Design the swinging jaw of a sheet-metal clamp. It turns on a 7.3 mm rivet in a handle 8.3 mm wide inside; that pivot is the datum, y toward the tips, x toward the fixed jaw. A second handle, also 8.3 mm wide inside, drives it through a 6.8 mm rivet at (-36.9, 5.5) with 8.4 kN.

With the clamp shut, its contact face lies at x = -3, y = 108 and presses with 2.5 kN; it must sit on a 15 mm land. The work needs free space out to x = -40 between y = 45 and 85. A return spring of 1 mm wire, 7 mm outside with loops one coil across, hooks on at (-19.8, -1) and pulls up to 44 N. The jaw must swing freely when oiled, among grit and spatter. Yearly need: 50,000.

At 8 mm thick the jaw keeps 0.15 mm of play on each side in both handles. Its arm is about 20 mm deep at the root, where the tip force acts 81 mm away: 2500 × 81 / (8 × 20² / 6), about 380 MPa. Hardened 42CrMo4 takes this, and a drop forging with 5° of draft gives the C, the heel and the pivot end in one piece.

The two pivot holes are 7.5 and 7.0 mm, 0.2 mm over their rivets. They are drilled, because forging cannot hold that fit or their spacing.

A loop one coil across cannot reach round 8 mm of steel. A round recess from each side therefore thins the jaw to a 3 mm web at the spring's 3.5 mm eye.

The tip widens to 12 mm for a broader bearing and is ground flat after hardening. The arm's inner edge lies 45 to 48 mm from the datum, outside the space the work needs. A shallow triangular recess marks each side of the heel.

CAD program (CadQuery, mm):

```python
"""Moving jaw."""

import math

import cadquery as cq

A = cq.Vector(0, 0)  # the jaw's pivot in the first handle: the datum
B = cq.Vector(-36.9, 5.5)  # moving handle on the jaw
JAW_T, TIP_T = 8, 12
SHEET = 2  # handles
SIDE_PLAY = 0.15
WIDE = JAW_T + 2 * (SIDE_PLAY + SHEET)
TIP, TIP_GAP, TIP_LAND, TIP_RAMP = cq.Vector(-3, 108), 0.1, 7, 7.5
TIP_CROWN = 0.45  # ground off the forged tip to leave a flat
ARM_TOP = 90
DRAFT, EDGE_R, RECESS, RECESS_DRAFT = 5, 1.2, 0.6, 30  # depths and drafts
MOVING_TIP = TIP.x - TIP_GAP / 2
LUG = [(-14, -3.5, 3), (8.5, -14, 8.5), (9, 7.5, 7.5), (1, 9.5, 3), (-4, 20.5, 10)]
MOVING_JAW = [(MOVING_TIP + TIP_CROWN, 112.5, 3.5), (-65.5, 107.5, 14), (-69, 72, 300), (-64, 20, 13), (-45.5, 14.5, 9),
              (-43, -2.5, 7), (-27.5, 0.5, 3), (-20.5, -6.2, 4), *LUG, (-22.5, 31, 50), (-44.5, 34, 8), (-47, 60, 200),
              (-48, 92.5, 10), (MOVING_TIP + TIP_CROWN, 104, 4.5)]
TRIANGLE = [(-44, 24.5, 1.5), (-31, 6, 1), (-22, 20, 1.5)]
EYE, EYE_D = cq.Vector(-19.8, -1), 3.5
EYE_RECESS_AT, EYE_RECESS_D, EYE_RECESS_R = (-19, -3.5), 14, 2
EYE_WEB = 3
RIVET_A = (7.3, 6.5, 10, 2.5, WIDE)
RIVET_B = (6.8, 6, 8, 2.2, WIDE)
PIVOT_PLAY = 0.2  # on the diameter; oiled at assembly
JAW_HOLES = [(A, RIVET_A[0] + PIVOT_PLAY), (B, RIVET_B[0] + PIVOT_PLAY), (EYE, EYE_D)]


def crossing(centre_1, r_1, centre_2, r_2, near):
    """The point nearest to near where two circles cross."""
    between = centre_2 - centre_1
    d = between.Length
    along = (r_1**2 - r_2**2 + d**2) / (2 * d)
    across = math.sqrt(r_1**2 - along**2)
    u = between.normalized()
    v = cq.Vector(-u.y, u.x)
    foot = centre_1 + u * along
    return min((foot + v * across, foot - v * across), key=lambda p: (p - near).Length)


def outline(corners, z=0):
    """A closed profile at height z, each corner (x, y, radius) rounded."""
    points = [cq.Vector(x, y) for x, y, _ in corners]
    starts, middles, ends, centres = [], [], [], []
    for i, (_, _, r) in enumerate(corners):
        corner = points[i]
        back = (points[i - 1] - corner).normalized()
        ahead = (points[(i + 1) % len(points)] - corner).normalized()
        half_angle = back.getAngle(ahead) / 2
        setback = r / math.tan(half_angle)
        inward = (back + ahead).normalized()
        starts.append(corner + back * setback)
        middles.append(corner + inward * (r / math.sin(half_angle) - r))
        ends.append(corner + ahead * setback)
        centres.append(corner + inward * (r / math.sin(half_angle)))

    # where two roundings overlap on a side, they meet at their crossing
    for i in range(len(corners)):
        if (starts[i] - ends[i - 1]).dot(points[i] - points[i - 1]) < 0:
            near = (starts[i] + ends[i - 1]) * 0.5
            meet = crossing(centres[i - 1], corners[i - 1][2], centres[i], corners[i][2], near)
            starts[i] = ends[i - 1] = meet

    profile = cq.Workplane("XY", origin=(0, 0, z)).moveTo(ends[-1].x, ends[-1].y)
    for i, (start, middle, end) in enumerate(zip(starts, middles, ends)):
        if (start - ends[i - 1]).Length > 1e-6:
            profile = profile.lineTo(start.x, start.y)
        profile = profile.threePointArc((middle.x, middle.y), (end.x, end.y))
    return profile.close()


def half_jaw(corners, side, thickness):
    """A forged jaw above its parting line, thick at the tip."""
    land, ramp, flat = TIP.x + side * TIP_LAND, TIP.x + side * (TIP_LAND + TIP_RAMP), thickness / 2
    above_ramp = (
        cq.Workplane("XZ", origin=(0, ARM_TOP, 0))
        .polyline([(land, TIP_T / 2), (ramp, flat), (side * 80, flat), (side * 80, TIP_T), (land, TIP_T)])
        .close()
        .extrude(-30)
    )
    above_arm = cq.Workplane("XY").box(160, 120, TIP_T, centered=(True, False, False)).translate((0, ARM_TOP - 120, flat))
    half = outline(corners).extrude(TIP_T / 2, taper=DRAFT).cut(above_ramp.union(above_arm))

    tops = [f for f in half.faces().vals() if f.normalAt().z > 0.9]
    edges = [e for f in tops for e in f.Edges()]
    rim = [e for e in edges if sum(e.isSame(other) for other in edges) == 1]
    return half.newObject(rim).fillet(EDGE_R)


def moving_forging():
    triangle = outline(TRIANGLE, JAW_T / 2 - RECESS).extrude(2, taper=-RECESS_DRAFT)
    recess = (
        cq.Workplane(
            obj=cq.Solid.makeCone(
                EYE_RECESS_D / 2, EYE_RECESS_D / 2 + 1, JAW_T / 2, pnt=cq.Vector(*EYE_RECESS_AT, EYE_WEB / 2)
            )
        )
        .faces("<Z")
        .edges()
        .fillet(EYE_RECESS_R)
    )
    return half_jaw(MOVING_JAW, -1, JAW_T).cut(triangle).cut(recess).mirror("XY", union=True)


jaw = moving_forging().cut(
    cq.Workplane("XY").box(1, 20, 20, centered=(False, True, True)).translate((MOVING_TIP, TIP.y, 0))
)
for place, d in JAW_HOLES:
    jaw = jaw.cut(cq.Workplane("XY").center(place.x, place.y).circle(d / 2).extrude(TIP_T, both=True))

result = jaw
```
